- Middle step of a small reduction gearbox: halves the speed it receives and hands it on to a gear that halves it again.
- Runs free on a 2 mm steel pin, which itself turns slowly the same way; about 1,100 rpm between them.
- Datum: pin axis, with z = 0 at the housing's seam.
- Driver: 15 teeth, module 0.5, 20 degrees, shift +0.2, axis 11.25 mm away, z = -3.0 to 3.4.
- Driven: 30 teeth, module 0.5, shift -0.2, on that same far axis, z = 3.5 to 5.0.
- End faces on the pin: a shaft end at z = -1.4 and a gear at z = 5.5.
- A toothed ring on the far axis reaches up to z = -2.0.
- Worst torque 6.8 mN·m. Greased, closed housing.
- Two in each car: 10,000 a year.

Both meshes share one centre distance. At 11.25 mm and module 0.5 each pair has 45 teeth, so halving the speed twice asks for 30 teeth here to receive and 15 to drive.

The 30 teeth lie at z = -1.2 to 1.0, inside the driver's length and 0.8 mm above the toothed ring. The 15 teeth run from there to z = 5.3 and cover the driven gear's full width. That leaves 0.2 mm to the part at each end.

The small gear is shifted by +0.2 and the large one by -0.2, matching their mates. This thickens the small gear's roots and leaves 2.1 mm of wall around the 2.15 mm bore.

Tooth force on the small gear is 6.8 / 3.75 = 1.8 N over 1.5 mm of width, which is light for acetal. Moulding makes both gears in one shot, so they cannot slip on each other.

CAD program (FreeCAD, mm):

```python
"""Second gear."""

import FreeCAD as App
import Part
from FreeCAD import Vector
from math import acos, cos, pi, radians, sin, tan

LEAD_IN = 0.3
MODULE, PRESSURE, BACKLASH = 0.5, 20, 0.05
SMALL_Z = 15
MIDDLE_Z = 30
SMALL_SHIFT = 0.2
PIN_BORE = 2.15
SECOND_LEVELS = (-1.2, 1, 5.3)


def bore(shape, d, mouth, end):
    """A straight hole with a lead-in chamfer at its mouth."""
    at = Vector(0, 0, mouth)
    hole = Part.makeCylinder(d / 2, end - mouth, at)
    lead_in = Part.makeCone(d / 2 + LEAD_IN, d / 2, LEAD_IN, at)
    return shape.cut(hole).cut(lead_in)


def polar(r, angle, z=0):
    return Vector(r * cos(angle), r * sin(angle), z)


def half_tooth(r, teeth, shift):
    """Half the angle that an involute tooth takes up at radius r."""
    pitch_r, alpha = MODULE * teeth / 2, radians(PRESSURE)
    here = acos(min(1, pitch_r * cos(alpha) / r))
    thickness = MODULE * (pi / 2 + 2 * shift * tan(alpha)) - BACKLASH
    return thickness / (2 * pitch_r) + (tan(alpha) - alpha) - (tan(here) - here)


def gear_outline(teeth, shift, z=0):
    """Involute spur teeth, the first on +x."""
    pitch_r = MODULE * teeth / 2
    root, tip = pitch_r - MODULE * (1.25 - shift), pitch_r + MODULE * (1 + shift)
    start = max(root, pitch_r * cos(radians(PRESSURE)))
    flank = [(r, half_tooth(r, teeth, shift)) for r in (start, (start + tip) / 2, tip)]
    foot = flank[0][1]
    edges = []
    for i in range(teeth):
        mid = 2 * pi * i / teeth
        gap = mid + pi / teeth
        following = mid + 2 * pi / teeth
        rising = [polar(r, mid - half, z) for r, half in flank]
        falling = [polar(r, mid + half, z) for r, half in reversed(flank)]
        edges += [
            Part.LineSegment(polar(root, mid - foot, z), rising[0]).toShape(),
            Part.Arc(*rising).toShape(),
            Part.Arc(rising[2], polar(tip, mid, z), falling[0]).toShape(),
            Part.Arc(*falling).toShape(),
            Part.LineSegment(falling[2], polar(root, mid + foot, z)).toShape(),
            Part.Arc(polar(root, mid + foot, z), polar(root, gap, z), polar(root, following - foot, z)).toShape(),
        ]
    return Part.Face(Part.Wire(edges))


back, step, end = SECOND_LEVELS
middle = gear_outline(MIDDLE_Z, -SMALL_SHIFT, back).extrude(Vector(0, 0, step - back))
small = gear_outline(SMALL_Z, SMALL_SHIFT, step).extrude(Vector(0, 0, end - step))
gear = middle.fuse(small).removeSplitter()
gear = bore(gear, PIN_BORE, back, end)

result = gear
Part.show(result)
```
